- Housing of a toy robot's wheel drive. It swings so that the wheel follows the table.
- Datum: axle's axis; x rearward, y up, z outward (mm). Wheel: 31 across, z −11.5 to −2.5.
- Hinge pin: 3 across at x −44, y −8, free from z −13 to 6.7; below and ahead of it there is room to radius 3. Further out it carries the toe roller, 15 across, z 11.5 to 16.5.
- Axle: 3 across.
- Three gears, 16.6 across, on 1.5 × 18 pins at (−10.45, 0), (−16.6, 8.45), (−22.7, 0), undersides at z 10.6, 7.4, 4.2. The last gear is on the axle, to z 16.8.
- Motor: axis (−30.7, 6.7), face at z 0, body inward; 20.1 across, 15.1 over flats, boss 6.1, M2 hole 6.2 off axis.
- Spring: 8 across, its foot at x 22, y 0, z −7, pushes down with 1.8 N. It stands round a post, 5.2 across at its top and 5.5 at the spring's foot.
- A thumb lifts the wheel with 50 N; a fixed fin above the case, z 1 to 2.4, stops it.
- The wheel rises and drops 2 mm; a fixed rib under the spring's shelf, at x 22, stops the drop.
- A separate cover closes the outer side.
- 30,000 a year.

The case is an ABS tray, open outward, so that pins, gears and cover all go in from one side. The floor is 2 mm thick; the walls are 1.5 mm at the floor and, with their draft, 1.1 mm at the rim. Each pin stands in a boss that ends 0.2 mm below its gear. The motor lies in a 6 mm deep socket on the other face, keyed by its flats, centred by its boss and held by one screw. The axle's bore is 3.15 mm, in a hub that runs from z −2.3 into the case.

The thumb sets the stiffness. It lifts at z −7 while the fin holds at z 1.7, so 50 × 8.7 = 435 N mm twists the case against its hinge. The eye is therefore 19.3 mm long, and a slanting brace on each face of the gusset ties it to the wall and to the motor's socket. The eye's bore is 3.1 mm in the middle and opens to both ends for draft.

The spring stands on a forked shelf, whose slot must clear the post as the case swings. A 6.4 mm slot that ends round the post would rub in two places. When the wheel is fully up, its side would be 0.06 mm from the post, and the eye's play of 0.05 mm a side and the moulding's tolerance use that up. Sideways, the draft in the eye's bore lets the case turn 0.9° on its pin, which is 1 mm at the slot, or 1.2 mm with the eye's end play of 0.2 mm, and the slot's closed end would be only 0.45 mm from the post. So the slot is 6.8 mm wide, which leaves 0.26 mm at its side, or 0.2 mm after the eye's play. The middle of its round end lies 1.2 mm outward of the post's, so that the side keeps this gap when the case is up and turned at once; the slot closes at z −2.4, 1.8 mm from the post. The spring stands on the two prongs alone, 0.6 mm over the edge of each, but has 0.75 mm of play round the post. So each prong also has a lip 1 mm high, 4.2 mm from the slot's middle, that keeps the spring from slipping into the slot.

CAD program (FreeCAD, mm):

```python
"""Left gear case."""

import math

import FreeCAD as App
import Part
from FreeCAD import Vector

DRAFT = 0.6  # degrees on ribs, bosses and cores
SMALL_PILOT = 1.6
SMALL_CLEAR = 2.3
SMALL_BOSS = 4.4
TOE = (74, -44)
ROLLER_D = 15
ROLLER_PIN_D = 3
PLAY, END_PLAY = 0.15, 0.2  # of all that turns: on the diameter, and at each end
WHEEL_D = 31
WHEEL_TO = -2.5
AXLE_D = 3
MODULE = 0.5
PINION_TEETH = 10
GEAR_TEETH = 32
FIRST_LEVEL = 4.2
LEVEL_STEP = 3.2
TRAIN = (180, 126, 234, 140)  # the way from each shaft to the next, from the axle to the motor; seen along the axle, the first gear's tips clear the third one's pinion by 0.9
PIN_D = 1.5
CASE_OUTLINE = [(10.2, -10), (10.2, 8.6), (0, 18.8), (-25.6, 18.8), (-35.8, 8.6), (-35.2, -10)]
CASE_FLOOR = 2
CASE_TOP = 18.1
CASE_WALL = 1.5
CASE_SCREWS = [(-1.2, 15.6), (-32, -6.8)]
BARREL_OUT, BARREL_FROM, BARREL_TO = 5.4, -12.8, 6.5  # the case's eye on the toe pin
BRACE_SLOPE, BRACE_T, BRACE_H, BRACE_OUT_L, BRACE_IN_L = 45, 1.6, 6, 13, 9.3  # ribs from the eye to the case's wall and to the motor's socket
LUG_X, LUG_Z, LUG_T, LUG_W, LUG_SLOT = 22, -7, 2, 11, 6.8  # the spring's seat, in the wheel's plane
LUG_SWAY, LUG_LIP = 1.2, (4.2, 1)  # the case sways this far at the slot; lips beside the spring: from the slot's middle, height
MOTOR_D = 20.1
MOTOR_FLATS = 15.1
MOTOR_BOSS = 6.1
MOTOR_HOLES = 6.2


def sin(degrees):
    return math.sin(math.radians(degrees))


def cos(degrees):
    return math.cos(math.radians(degrees))


def tan(degrees):
    return math.tan(math.radians(degrees))


def toward(degrees, length, start=(0, 0)):
    return (start[0] + length * cos(degrees), start[1] + length * sin(degrees))


CENTRES = MODULE * (PINION_TEETH + GEAR_TEETH) / 2 - 0.05  # under load the gears part by the play of their bores
SHAFTS = [(0, 0)]  # axle, three pins, motor
for way in TRAIN:
    SHAFTS.append(toward(way, CENTRES, SHAFTS[-1]))
LEVELS = [FIRST_LEVEL + k * LEVEL_STEP for k in (3, 2, 1, 0, 0)]  # the underside of the gear on each shaft
ROLLER_Z = ROLLER_D / 2
PIVOT = (TOE[1], ROLLER_Z - WHEEL_D / 2)  # the toe pin, as the drive sees it
BARREL_MIDDLE = (BARREL_FROM + BARREL_TO) / 2


def at(x, y, z):
    return App.Placement(Vector(x, y, z), App.Rotation())


def down(x, y, z):
    """A placement square to the axle that looks inward, along -z."""
    return App.Placement(Vector(x, y, z), App.Rotation(Vector(1, 0, 0), 180))


def turned(profile, place=App.Placement()):
    """A profile of (radius, height) turned about the z axis of a placement."""
    points = [Vector(r, 0, h) for r, h in profile]
    face = Part.Face(Part.makePolygon(points + points[:1]))
    body = face.revolve(Vector(0, 0, 0), Vector(0, 0, 1), 360)
    return body.transformed(place.toMatrix())


def pillar(tip, long, d):
    """A boss, or the pin that cores one: d at its tip, thickening along the tip's z."""
    return Part.makeCone(d / 2, d / 2 + long * tan(DRAFT), long).transformed(tip.toMatrix())


def pilot(mouth, depth, d):
    """The cored hole of a thread-forming screw, with a lead-in."""
    r = d / 2 + 0.02
    return turned([(0, -0.2), (r + 0.5, -0.2), (r, 0.3), (r - depth * tan(DRAFT), depth), (0, depth)], mouth)


def blade(tip, long, x0, x1, y0, y1):
    """A rib, or the steel that forms a notch: a rectangle at its tip, thickening along the tip's z."""
    wires = []
    for z in (0, long):
        grow = z * tan(DRAFT)
        a, b, c, d = x0 - grow, x1 + grow, y0 - grow, y1 + grow
        wires.append(Part.makePolygon([Vector(a, c, z), Vector(b, c, z), Vector(b, d, z), Vector(a, d, z), Vector(a, c, z)]))
    return Part.makeLoft(wires, True, True).transformed(tip.toMatrix())


def plate(points):
    """A piece of the case's floor."""
    corners = [Vector(x, y, 0) for x, y in points]
    return Part.Face(Part.makePolygon(corners + corners[:1])).extrude(Vector(0, 0, CASE_FLOOR))


def case_outline(inset=0.0, z=0.0):
    corners = [Vector(x, y, z) for x, y in CASE_OUTLINE]
    normals = []  # outward, of the side that leaves each corner
    for start, end in zip(corners, corners[1:] + corners[:1]):
        side = end - start
        normals.append(Vector(side.y, -side.x, 0).normalize())
    radius = 4 - inset
    arcs = []
    for i, corner in enumerate(corners):
        before, after = normals[i - 1], normals[i]
        both = before + after
        centre = corner - both * (4 / (1 + before.dot(after)))
        arcs.append((centre + before * radius, centre + both * (radius / both.Length), centre + after * radius))
    edges = []
    for arc, following in zip(arcs, arcs[1:] + arcs[:1]):
        edges.append(Part.Arc(*arc).toShape())
        edges.append(Part.LineSegment(arc[2], following[0]).toShape())
    return Part.Wire(edges)


def motor_outline(more=0.0, z=0.0):
    x, y = SHAFTS[-1]
    r, h = MOTOR_D / 2 + more, MOTOR_FLATS / 2 + more
    w = math.sqrt(r * r - h * h)
    a, b = Vector(x + w, y - h, z), Vector(x + w, y + h, z)
    c, d = Vector(x - w, y + h, z), Vector(x - w, y - h, z)
    return Part.Wire([
        Part.Arc(a, Vector(x + r, y, z), b).toShape(),
        Part.LineSegment(b, c).toShape(),
        Part.Arc(c, Vector(x - r, y, z), d).toShape(),
        Part.LineSegment(d, a).toShape(),
    ])


def spring_lug():
    """A forked shelf round the spring's post; the spring stands on its prongs, between two lips."""
    beside, high = LUG_LIP
    lug = blade(at(LUG_X, 0, LUG_Z - 4.5), 5 - LUG_Z, -LUG_W / 2, LUG_W / 2, 0.07 - LUG_T, high - 0.05)
    lug = lug.cut(blade(down(LUG_X, 0, 1), 6 - LUG_Z, 0.08 - beside, beside - 0.08, -high - 1, -0.08))  # the spring's room between the lips
    y, top, deep = -2 * LUG_T, LUG_Z + LUG_SWAY, 5 + LUG_SWAY
    wide = (LUG_SLOT + 0.21) / 2
    narrow = wide - deep / tan(89)
    slot = Part.Face(Part.makePolygon([
        Vector(LUG_X - wide, y, top - deep),
        Vector(LUG_X + wide, y, top - deep),
        Vector(LUG_X + narrow, y, top),
        Vector(LUG_X - narrow, y, top),
        Vector(LUG_X - wide, y, top - deep),
    ])).extrude(Vector(0, 4 * LUG_T, 0))
    lug = lug.cut(Part.makeCylinder(LUG_SLOT / 2, 4 * LUG_T, Vector(LUG_X, y, top), Vector(0, 1, 0)))
    return lug.cut(slot)


def pin_seat(mouth, depth, lead_in):
    """A blind seat that locates the pin's last 2.5 mm, with draft above; the pin is captive between case and cover."""
    r, free = PIN_D / 2 + 0.02, max(depth - 2.5, 0)
    wide = r + free * tan(DRAFT)
    return turned([(0, -0.1), (wide + lead_in + 0.1, -0.1), (wide, lead_in), *([(r, free)] if free > lead_in + 0.4 else []), (r, depth), (0, depth)], mouth)


def make_left_gear_case():
    """It swings about an eye on the toe pin. Teeth, pins, thrust faces and journals are greased with a lithium grease for plastics before the cover goes on."""
    (eye_x, eye_y), eye, middle = PIVOT, BARREL_OUT / 2, CASE_FLOOR / 2
    (rear, _), (front, _), lug_end = CASE_OUTLINE[0], CASE_OUTLINE[-1], LUG_X + LUG_W / 2 + 0.4
    motor_x, motor_y = SHAFTS[-1]
    lean = (CASE_TOP - CASE_FLOOR) * tan(DRAFT)

    case = Part.Face(case_outline()).extrude(Vector(0, 0, CASE_FLOOR))
    case = case.multiFuse([
        Part.Face(motor_outline(CASE_WALL)).extrude(Vector(0, 0, CASE_FLOOR)),
        plate([(rear - 2, -6), (LUG_X - LUG_W / 2 - 1, -LUG_T), (lug_end, -LUG_T), (lug_end, LUG_LIP[1] + 0.2), (rear - 2, 7)]),  # gusset to the spring's lug
        plate([(eye_x, eye_y - 1), (front + 2, eye_y - 1), (front + 2, motor_y), (eye_x + 3.5, motor_y - 2), (eye_x - 0.5, eye_y + 1)]),  # and to the eye
    ]).removeSplitter()
    case = case.fuse(Part.makeLoft([case_outline(0, CASE_FLOOR), case_outline(lean, CASE_TOP)], True, True)).removeSplitter()
    case = case.fuse(turned([(0, BARREL_FROM), (eye - (middle - BARREL_FROM) * tan(DRAFT), BARREL_FROM), (eye, middle), (eye - (BARREL_TO - middle) * tan(DRAFT), BARREL_TO), (0, BARREL_TO)], at(*PIVOT, 0)))
    case = case.fuse(blade(down(*PIVOT, BARREL_TO - 0.5), BARREL_TO - 1, 0, front - eye_x + 1.4, -1.8, -0.6))  # a rib from the eye to the wall
    for way, long, roll in ((1, BRACE_OUT_L, 180), (-1, BRACE_IN_L, 0)):  # a brace on each face of the gusset takes the twist when the wheel is pressed up to its stop
        crest = App.Placement(Vector(*PIVOT, way * BRACE_H), App.Rotation(BRACE_SLOPE, 0, roll))
        case = case.fuse(blade(crest, BRACE_H - way * middle, 0, long, -BRACE_T / 2, BRACE_T / 2))
    inset = CASE_WALL - 0.2
    case = case.cut(Part.makeLoft([case_outline(inset + lean, CASE_FLOOR), case_outline(inset, CASE_TOP)], True, True))
    case = case.fuse(spring_lug()).removeSplitter()
    case = case.multiFuse([pillar(down(x, y, CASE_TOP), CASE_TOP - 1, SMALL_BOSS) for x, y in CASE_SCREWS])
    for x, y in CASE_SCREWS:
        case = case.cut(pilot(down(x, y, CASE_TOP), 13.5, SMALL_PILOT))
    for (x, y), level in zip(SHAFTS[1:4], LEVELS[1:4]):  # each gear rests on the boss of its pin
        case = case.fuse(pillar(down(x, y, level - END_PLAY), level - 1, PIN_D + 2.1))
        case = case.cut(pin_seat(down(x, y, level - END_PLAY), level - END_PLAY - 1, 0.2))

    # the motor lies in a socket, keyed by its flats, centred by its boss and held by a screw
    grow = 6 * tan(DRAFT)
    socket = Part.makeLoft([motor_outline(CASE_WALL - 0.1, -6), motor_outline(CASE_WALL - 0.1 + grow, 0)], True, True)
    socket = socket.cut(Part.makeLoft([motor_outline(0.15, -6), motor_outline(0.15 - grow, 0)], True, True))
    case = case.fuse(socket).removeSplitter()

    case = case.fuse(turned([(0, WHEEL_TO + END_PLAY), (3.1, WHEEL_TO + END_PLAY), (3.2, 1), (3.1, CASE_FLOOR + 2), (0, CASE_FLOOR + 2)]))  # the axle's bearing: greased, 0.2 MPa at 100 rpm, 0.016 m/s
    bore = (AXLE_D + PLAY) / 2
    case = case.cut(turned([(0, WHEEL_TO), (bore + 0.7, WHEEL_TO), (bore, WHEEL_TO + 0.7), (bore, middle), (bore + 0.03, CASE_FLOOR + 1.5), (bore + 0.63, CASE_FLOOR + 2.1), (0, CASE_FLOOR + 2.1)]))
    waist = ROLLER_PIN_D / 2 + 0.05  # the eye's bore has draft to both ends
    bore = waist + (BARREL_TO - BARREL_MIDDLE) * tan(DRAFT)
    case = case.cut(turned([(0, BARREL_FROM), (bore + 0.25, BARREL_FROM), (bore, BARREL_FROM + 0.25), (waist, BARREL_MIDDLE), (bore, BARREL_TO - 0.25), (bore + 0.25, BARREL_TO), (0, BARREL_TO)], at(*PIVOT, 0)))
    case = case.cut(Part.makeCylinder(MOTOR_BOSS / 2 + 0.05, 2 * CASE_FLOOR, Vector(motor_x, motor_y, -CASE_FLOOR)))
    case = case.cut(Part.makeCylinder(SMALL_CLEAR / 2, 2 * CASE_FLOOR, Vector(motor_x + MOTOR_HOLES, motor_y, -CASE_FLOOR)))
    return case.removeSplitter()


result = make_left_gear_case()
Part.show(result)
```
